Through this cover people read a flow meter and work its three keys by a finger on the glass. Datum is the housing's front face, heights outward.

The aluminium housing offers a 77 mm seal bore from 0 to -5 mm and an internal M76 x 1.5 thread from -5 to -14 mm. A lug below it reaches 6 mm forward and clears 85 mm across. A lock screw in it presses inward at +2.5 mm.

The glass is 66 x 5 mm, with its inner face at +15.7 mm. A ring, M69 x 0.75 and 4 mm thick, holds it from inside and must stop on metal at +15.4 mm. A 65 mm board stands behind. Visible must be a 42 x 32 mm screen, save its extreme corners, and keys up to 23.8 mm from the centre.

Needs: IP67, 70 °C, flameproof lengths (thread 8 mm and 5 turns, cement 10 mm), and removal when stuck. Yearly need: 3,000.

Lugs, flutes and a deep bore all lie along one axis, so the cover is die-cast in aluminium A380 and its threads and seats are turned.

The skirt reaches 14.5 mm into the housing and engages 8.5 mm of thread, 5.7 turns. Its groove is 73.8 mm across, so a 2 mm O-ring has 1.6 mm in the bore and is squeezed 20 %.

The glass enters from behind and rests on a ledge with 0.3 mm of cement. The sight opening is 50 mm, so the ledge covers 8 mm of the glass all round. With the 5 mm edge the cemented path is 13 mm. Pressure inside pushes the glass onto the ledge. The opening shows the keys and flares outward for the finger. A shoulder at 15.4 mm stops the ring before it loads the glass.

The 84 mm rim turns inside the lug. Flutes serve the hand. For a stuck cover, two crossing notches leave four lugs, 6 mm high, that take a bar.

The part in FreeCAD (millimetres):

```python
"""Front cover."""

import math

import FreeCAD as App
import Part
from FreeCAD import Vector

EDGE = 0.5
GROOVE_H = 1.6
FRONT_M = 76
FRONT_SEAL_D = 77
RIM_D, RIM_H, GRIP_D, COVER_H, GRIP_DRAFT = 84, 4, 82, 24, 3
RIM_R = 0.8
FLUTES, FLUTE_R, FLUTE_DEPTH = 72, 2.5, 0.4
SIGHT_D, COVER_WALL = 50, 3
CROWN, CROWN_H = (52, 60, 67, 78), 6
NOTCH_FOOT, NOTCH_TOP, NOTCH_TURN = 13, 22, 57
SKIRT_L, SKIRT_BORE, RELIEF_W, FRONT_SEAL_AT = 14.5, 69.4, 3, -3
GLASS_T = 5
GLASS_ROOM = 67
BED = 0.3
RING_M = 69
RING_T = 4
RING_RELIEF = 1.1
LEDGE = COVER_H - COVER_WALL
GLASS_AT = LEDGE - BED - GLASS_T
RING_SEAT = GLASS_AT - BED  # the ring bottoms on this shoulder, and doesn't load the glass
RING_THREAD = (RING_SEAT - RING_T - EDGE, RING_SEAT - RING_RELIEF)
ORIGIN, Z = Vector(0, 0, 0), Vector(0, 0, 1)


def lean(length, angle):
    return abs(length) * math.tan(math.radians(angle))


def turned(points):
    """Revolves an outline of (diameter, height) into a solid; a third number is the radius of a clockwise arc to that point."""
    edges = []
    for (d0, h0, *_), (d, h, *radius) in zip(points, [*points[1:], points[0]]):
        a, b = Vector(d0 / 2, 0, h0), Vector(d / 2, 0, h)
        if radius:
            r = radius[0]
            chord = b - a
            sagitta = abs(r) - math.sqrt(r**2 - (chord.Length / 2)**2)
            left = Vector(-chord.z, 0, chord.x).normalize()
            middle = (a + b) * 0.5 + left * math.copysign(sagitta, r)
            edges.append(Part.Arc(a, middle, b).toShape())
        else:
            edges.append(Part.LineSegment(a, b).toShape())
    return Part.Face(Part.Wire(edges)).revolve(ORIGIN, Z, 360)


def groove(body, d, middle, width):
    """Cuts an outside groove down to d."""
    a, b = middle - width / 2, middle + width / 2
    return body.cut(turned([(d, a), (d + 6, a), (d + 6, b), (d, b)]))


def grip(rim_d, rim_h, d, height, draft, count):
    """A cover's rounded rim and fluted grip."""
    edge = rim_d - 2 * lean(rim_h - RIM_R, 2)
    body = turned([(0, 0), (rim_d, 0), (edge, rim_h - RIM_R), (d, rim_h, -1.2 * RIM_R), (d - 2 * lean(height - rim_h, draft), height), (0, height)])
    flute = Part.makeCylinder(FLUTE_R, height - rim_h)
    flute.Placement = App.Placement(Vector(d / 2 + FLUTE_R - FLUTE_DEPTH, 0, rim_h + 1), App.Rotation(Vector(0, 1, 0), -draft))
    flutes = [flute.rotated(ORIGIN, Z, i * 360 / count) for i in range(count)]
    # Neighbouring cutters overlap outside the grip, so every other one is cut at a time.
    for cutters in (flutes[::2], flutes[1::2]):
        body = body.cut(cutters)
    return body


SKIRT = [(FRONT_M - 2, -SKIRT_L), (FRONT_M, 1 - SKIRT_L), (FRONT_M, FRONT_SEAL_AT), (FRONT_SEAL_D - 0.2, FRONT_SEAL_AT), (FRONT_SEAL_D - 0.2, 0)]
SIGHT = [(SIGHT_D, LEDGE), (SIGHT_D, LEDGE + 1), (CROWN[0] - 0.2, COVER_H)]  # it opens outward, for the finger

# Two crossing notches, which take a bar, leave four lugs.
crown = turned([(d, COVER_H + h) for d, h in zip(CROWN, (0, CROWN_H, CROWN_H, 0))])
outline = [(-NOTCH_FOOT / 2, COVER_H), (NOTCH_FOOT / 2, COVER_H), (NOTCH_TOP / 2, COVER_H + CROWN_H),
           (-NOTCH_TOP / 2, COVER_H + CROWN_H), (-NOTCH_FOOT / 2, COVER_H)]
notch = Part.Face(Part.makePolygon([Vector(x, -RIM_D, z) for x, z in outline])).extrude(Vector(0, 2 * RIM_D, 0))
for turn in (NOTCH_TURN, NOTCH_TURN + 90):
    crown = crown.cut(notch.rotated(ORIGIN, Z, turn))

cover = grip(RIM_D, RIM_H, GRIP_D, COVER_H, GRIP_DRAFT, FLUTES)
cover = cover.fuse(crown).fuse(turned([(0, -SKIRT_L), *SKIRT, (0, 0)])).removeSplitter()
cover = groove(cover, FRONT_SEAL_D - 2 * GROOVE_H, FRONT_SEAL_AT, RELIEF_W)
start, end = RING_THREAD
bore = turned([
    (0, -SKIRT_L), (SKIRT_BORE, -SKIRT_L), (SKIRT_BORE, start),
    (RING_M, start), (RING_M, end),
    (RING_M + 0.4, end), (RING_M + 0.4, RING_SEAT),
    (GLASS_ROOM, RING_SEAT), (GLASS_ROOM, LEDGE),
    *SIGHT, (0, COVER_H),
])

result = cover.cut(bore).removeSplitter()
Part.show(result)
```
